A wafer is scrubbed and dried in a round chamber. The opening in the chamber's top needs a lid through which the process can be watched and clean air drawn in.

All sizes are about the chamber's axis.
- Opening: 306 in diameter. Six M6 thumb screws with 18 mm heads stand on a 332 circle round it.
- The 200 mm wafer lies 112 below. Drops from the air inlets must not fall on it.
- The exhaust draws 50 m³/h through the lid, at no more than 5 m/s.
- A nitrogen elbow with an M16 x 1.5 stem and a lock nut sits in the centre.
- Splashes: water, dilute ammonia, isopropanol, up to 40 °C.
- For service it comes off by hand and leaves through a hatch 420 square.

The lid must stay clear in alcohol and ammonia. Acrylic crazes in isopropanol and polycarbonate suffers in ammonia, so I choose clear PVC, 6 mm thick. It is a flat disc, routed from sheet with all its holes in one set-up.

A diameter of 356 laps the opening by 25 all round, reaches under the whole of the thumb screws' heads and still passes the hatch. The six screw holes are 6.6.

Air enters by twelve 20 mm holes on a 250 circle. Together they have 12 × π × 10² = 3,770 mm², so 50 m³/h flows at 3.7 m/s. Their inner edges lie at radius 115, which is 15 outside the wafer's rim: a drop from them misses it. Their outer edges, at 135, stay inside the opening. A 16.5 hole in the centre takes the elbow's stem.

The part in OpenSCAD (millimetres):

```openscad
// Viewport.

$fn = 96;

CLEAR = [[6, 6.6], [16, 16.5]];  // holes for screws and panel threads
VIEWPORT_D = 356;
VIEWPORT_T = 6;
KNOB_R = 166;
KNOBS = 6;
ELBOW_THREAD = 16;
// clean air holes in the viewport
INLET_D = 20;
INLET_R = 125;
INLETS = 12;
eps = 0.1;

module ring(diameter, count, start = 0) {
    for (k = [0 : count - 1])
        rotate([0, 0, start + 360 * k / count])
            translate([diameter / 2, 0, 0])
                children();
}

// Holes right through, along z.
module pierce(diameter) {
    translate([0, 0, -eps])
        cylinder(d = diameter, h = VIEWPORT_T + 2 * eps);
}

difference() {
    cylinder(d = VIEWPORT_D, h = VIEWPORT_T, $fn = 360);
    ring(2 * KNOB_R, KNOBS, 180 / KNOBS) pierce(lookup(6, CLEAR));
    ring(2 * INLET_R, INLETS) pierce(INLET_D);
    pierce(lookup(ELBOW_THREAD, CLEAR));
}
```
